On each side of a four-legged field robot, a lengthwise member under the roof frame has to tie the front drive leg's mounting to the rear. It runs beneath three steel cross beams, each 50 mm wide, with centres at 0, 700 and 1,157 mm from the foremost. At full traction the wheel pushes with 300 N about 1.02 m below the frame, and the member should be able to carry that whole moment. Sideways it has a lane of 34 mm between the leg's adjustable plate at its outermost setting and the 22 mm washers of the solar modules' bolts, which sit under the first two beams. The machine must stay light, works in rain, and is built 12 times a year, so 24 members are needed.

The moment is 300 × 1.02 = 306 Nm, in the vertical plane, so height counts and width hardly does. A 30 × 60 × 1.5 section stood on edge has a modulus of 3,860 mm³ and sees 79 MPa. A 30 × 30 × 2 tube would see 169 MPa and be less than a quarter as stiff. At 30 mm wide, the section leaves 2 mm of the lane free on each side, so the weld beads beside the washers must stay within the tube's rounded corners.

S235 is enough at that stress and welds to the beams. The length of 1,207 mm runs from the front edge of the first beam to the back edge of the last, so each crossing offers its full 50 mm for welding.

There are no holes. The beams cross on top and leave both ends open, so the tube needs no vent while it is welded; plugs close it after the powder coat. One saw cut at each end makes the piece, with no left or right.

The part in CadQuery (millimetres):

```python
"""Keel, centred on the origin; the foremost beam's centre lies at x = -578.5, and the beams' undersides at z = 30."""

import cadquery as cq

MODULE_L = 1482
BEAM_W = 50
TUBE_R = 4
SECOND_Y = 300
KEEL = (30, 60, 1.5)
KEEL_L = MODULE_L - SECOND_Y + BEAM_W / 2


def box_tube(w, h, wall, length):
    """Hollow section EN 10219 along x, w wide along y."""
    tube = cq.Workplane().box(length, w, h).edges("|X").fillet(TUBE_R)
    bore = cq.Workplane().box(length, w - 2 * wall, h - 2 * wall).edges("|X").fillet(TUBE_R - wall)
    return tube.cut(bore)


result = box_tube(*KEEL, KEEL_L)
```
